A steered wheel's upper kingpin turns in a sealed spherical plain bearing, and this piece holds that bearing in the axle beam. Taking the beam's underside as zero and up as positive: the beam is 10 mm thick with a 54.4 mm hole, and the bearing's outer ring, 42 mm in diameter and 16 mm wide, is centred at 10 mm. The wheel pushes the bearing upward with up to 3.4 kN and sideways with 1.5 kN. The bearing must go in from above, after the beam has been welded. An angle sensor with a 54 mm round base sits at 30 mm, held by two M3 screws on a 48 mm circle. The knuckle turns 4 mm below zero, in mud and spray. Yearly need: 120.

Welding would pull a finished bearing seat out of round. I turn this ring from S355, weld it into the beam with stock left in the bore, and bore the seat to 41.98 mm afterwards, a light press for the bearing.

The seat opens upward. Below it a 2 mm lip with a 35 mm bore stops the bearing at the right height. The wheel's load goes the other way, so a circlip above the bearing carries it, in a groove 44.5 mm across. The groove's wall offers about 170 mm², so 3.4 kN presses on it with 20 MPa. Ten millimetres of metal stand above the groove.

The outside is 54 mm, to match the beam's hole and the sensor's base, and leaves 4.75 mm of wall behind the groove. The M3 holes are 8 mm deep and end 2 mm above the groove.

CAD program (OpenSCAD, mm):

```openscad
// Upper boss.

$fn = 96;

bore_tight = 0.02;  // N7
boss_d = 54;
boss_h = 30;
pivot_bearing = [25, 42, 16];  // spherical plain bearing GE 25, ISO 12240-1
pivot_seal = [25, 35, 4];
pivot_groove = [1.85, 44.5];  // DIN 472; a circlip holds the bearing against the boss's shoulder
boss_lip = 2;  // the shoulder on the knuckle's side; the seat opens outward
sensor_screw_r = 24;
sensor_screw_d = 3;
edge = 0.5;
eps = 0.01;

pivot_bore = pivot_bearing[1] - bore_tight;
pivot_clip_z = boss_lip + pivot_bearing[2];

// Half the section of the boss about Z.
module boss_section() {
    seal_r = pivot_seal[1] / 2;
    boss_r = boss_d / 2;
    bore_r = pivot_bore / 2;

    polygon([
        [seal_r, edge],
        [seal_r + edge, 0],
        [boss_r - edge, 0],
        [boss_r, edge],
        [boss_r, boss_h - edge],
        [boss_r - edge, boss_h],
        [bore_r + edge, boss_h],
        [bore_r, boss_h - edge],
        [bore_r, boss_lip],
        [seal_r, boss_lip]
    ]);
}

sensor_thread = 8;

difference() {
    rotate_extrude() boss_section();

    translate([0, 0, pivot_clip_z])
        cylinder(d = pivot_groove[1], h = pivot_groove[0]);

    for (a = [90, 270])
        rotate([0, 0, a])
            translate([sensor_screw_r, 0, boss_h - sensor_thread])
                cylinder(d = sensor_screw_d, h = sensor_thread + eps);
}
```
